Please design the lid for the battery trough of a child's walking toy, 100,000 a year. Datum: the toy's cross shaft, middle plane; x forward, z up.

The trough spans x -23.55 to 33.05 and y ±8.7 at z 13, and narrows by 0.6 degrees a side to its open top at z 27.6. Ribs on its sides end at z 22.2. A catch on each side, x 2.7 to 6.3, has its crest at y ±9.0, z 23.9, and ramps both ways.

A screw boss, 4.5 mm across, stands at x -13.4, y -12.4, its top at z 17.9. The screw is ST2.2 x 10: head 4.2 mm, neck 1.6 mm, only the last 4.4 mm threaded. It must stay with the lid.

A carrying loop crosses at x 0, with 20.4 mm between its legs up to about z 33. The lid has to come out under it, toward -x, lifted by about 4 mm.

The lid must hold the cell in until a screwdriver is used, and leave under a fixed loop. I mould it in ABS with 1.1 mm walls and a skirt down to z 22.3, just over the ribs. The skirt is 19.6 mm wide, so it passes between the loop's legs.

Lifted by 4 mm, the skirt's rim is still below the trough's top. An end wall on the +x side would strike the trough on the way out, so that end is open. A window in each side, x 1.5 to 8.7, takes a catch; slides in the mould form both.

The screw sits in a lug blended into the skirt. Its floor is 1.2 mm thick with a 1.8 mm hole, which the 2.2 mm thread cuts through once. Below it a tube with a 2.4 mm bore reaches down to the boss. When the screw is undone, its 4.4 mm of thread has risen into that tube. As the lid is lifted, the screw drops until its head meets the floor; the thread then hangs below the tube, and can't fall out through the smaller hole. At 4 mm of lift its tip is still 0.4 mm inside the boss, so lift the lid by 4.5 mm before sliding it.

CAD program (FreeCAD, mm):

```python
"""Cover. The skirt is left off at the plus end, so that the cover slides out over the cell."""

import math
import FreeCAD as App
import Part
from FreeCAD import Vector

DRAFT = 1
LEAST_DRAFT = 0.6  # on deep walls and in holes
SLIP = 0.1  # of a piece that is laid or slid in
LEAD = 0.3  # lead-in chamfer
EYE_LEAD = 0.15  # at the mouth of the screw's tube
EDGE = 0.4  # edge radius
WALL = 1.2
CLEAR_D = 2.4
SCREW_BOSS_D = 4.5
COUNTERBORE_D = 4.7
SCREW_CUP_D = 6.9
CAPTIVE_L = 10
CAPTIVE_THREAD = 4.4
CAPTIVE_HOLE_D = 1.8
DECK_TOP = 13
TROUGH_X = (-22.2, 31.7)
TROUGH_W = 14.7
TROUGH_WALL = 1.35
TROUGH_TOP = 27.6
COVER_T = 1.1
COVER_RIM_Z = 22.3
COVER_SCREW = (-13.4, -12.4)
COVER_LUG_H = 3.5
COVER_LUG_BLEND = 1.5
COVER_BOSS_Z = COVER_RIM_Z + WALL - CAPTIVE_L + CAPTIVE_THREAD  # the lug's tube meets the body's boss here
WINDOW_X = (1.5, 8.7)
WINDOW_Z = (23.4, 24.8)
SLOPE = math.tan(math.radians(DRAFT))
LEAST_SLOPE = math.tan(math.radians(LEAST_DRAFT))
TROUGH_OUT = TROUGH_W / 2 + TROUGH_WALL
UP = Vector(0, 0, 1)


def turned(*outline):
    """A solid of revolution about Z through (radius, z) points."""
    points = [(0, outline[0][1]), *outline, (0, outline[-1][1]), (0, outline[0][1])]
    profile = Part.Face(Part.makePolygon([Vector(r, 0, z) for r, z in points]))
    return profile.revolve(Vector(0, 0, 0), UP, 360)


def peg(d, root, tip, lead=LEAD, slope=SLOPE):
    """A round boss along Z, d across at its root, chamfered at its tip."""
    r = d / 2 - abs(tip - root) * slope
    return turned((d / 2, root), (r, tip - math.copysign(lead, tip - root)), (r - lead, tip))


def bore(d, mouth, floor, slope=0, lead=LEAD):
    """A hole along Z, d across at its floor, with a lead-in at its mouth."""
    step, r = math.copysign(lead, floor - mouth), d / 2 + abs(floor - mouth) * slope
    return turned((r + lead, mouth), (r, mouth + step), (d / 2, floor))


def slab(x0, x1, width, root, tip, corner):
    """A drafted block along Z, with these sizes at its root."""
    v = width / 2 - corner
    centres = [(x1 - corner, v), (x0 + corner, v), (x0 + corner, -v), (x1 - corner, -v)]

    def outline(z, inset):
        arcs = [Part.makeCircle(corner - inset, Vector(cx, cy, z), UP, 90 * i, 90 * i + 90)
                for i, (cx, cy) in enumerate(centres)]
        edges = []
        for i, arc in enumerate(arcs):
            start, end = arc.Vertexes[-1].Point, arcs[(i + 1) % 4].Vertexes[0].Point
            edges += [arc, Part.LineSegment(start, end).toShape()]
        return Part.Wire(edges)

    return Part.makeLoft([outline(root, 0), outline(tip, (tip - root) * LEAST_SLOPE)], True, True)


def cover_block(wall):
    """The cover's outside, or with no wall the room under it, which is open toward +X."""
    fit = TROUGH_WALL + SLIP - (COVER_RIM_Z - DECK_TOP) * LEAST_SLOPE + wall
    return slab(TROUGH_X[0] - fit, TROUGH_X[1] + fit + (0 if wall else 2 * COVER_T), TROUGH_W + 2 * fit, COVER_RIM_Z, TROUGH_TOP + wall, EDGE + wall / 2)


def lug_outline(z, inset):
    """The lug's round end and its two blends, run on into the skirt."""
    x, y = COVER_SCREW
    r = SCREW_CUP_D / 2
    front = -TROUGH_OUT - SLIP - (COVER_T - 2 * SLIP)  # the blends end here, within the skirt
    back = -TROUGH_W / 2
    blend_y = front - COVER_LUG_BLEND
    reach = r + COVER_LUG_BLEND
    dx = math.sqrt(reach**2 - (blend_y - y) ** 2)
    a = math.degrees(math.asin((blend_y - y) / reach))
    blend_r = COVER_LUG_BLEND + inset
    end = blend_y + blend_r
    inside = Part.makePolygon([
        Vector(x + dx, end, z),
        Vector(x + dx, back, z),
        Vector(x - dx, back, z),
        Vector(x - dx, end, z),
    ])
    return Part.Wire([
        Part.makeCircle(r - inset, Vector(x, y, z), UP, 180 - a, 360 + a),
        Part.makeCircle(blend_r, Vector(x + dx, blend_y, z), UP, 90, 180 + a),
        *inside.Edges,
        Part.makeCircle(blend_r, Vector(x - dx, blend_y, z), UP, -a, 90),
    ])


def catch_window(side, reach=3):
    y = side * (TROUGH_W + reach) / 2 - reach / 2
    return Part.makeBox(WINDOW_X[1] - WINDOW_X[0], reach, WINDOW_Z[1] - WINDOW_Z[0], Vector(WINDOW_X[0], y, WINDOW_Z[0]))


cover = cover_block(COVER_T)
top = TROUGH_TOP + COVER_T
cover = cover.makeFillet(0.5, [e for e in cover.Edges if e.CenterOfMass.z > top - 0.01])

# the screw's lug, blended into the skirt
lug = Part.makeLoft([
    lug_outline(COVER_RIM_Z, 0),
    lug_outline(COVER_RIM_Z + COVER_LUG_H, COVER_LUG_H * SLOPE),
], True, True)
at_screw = Vector(*COVER_SCREW, 0)
boss = peg(SCREW_BOSS_D + SLIP, COVER_RIM_Z, COVER_BOSS_Z, lead=0.1, slope=LEAST_SLOPE).translated(at_screw)
cover = cover.fuse(lug).fuse(boss).removeSplitter()

for hole in (
    bore(COUNTERBORE_D - 0.2, COVER_RIM_Z + COVER_LUG_H, COVER_RIM_Z + WALL, SLOPE),
    bore(CLEAR_D, COVER_BOSS_Z, COVER_RIM_Z, LEAST_SLOPE, lead=EYE_LEAD),
    bore(CAPTIVE_HOLE_D, COVER_RIM_Z + WALL, COVER_RIM_Z, lead=0.2),
):
    cover = cover.cut(hole.translated(at_screw))

cover = cover.cut(cover_block(0))
for side in (1, -1):
    cover = cover.cut(catch_window(side))

result = cover.removeSplitter()
Part.show(result)
```
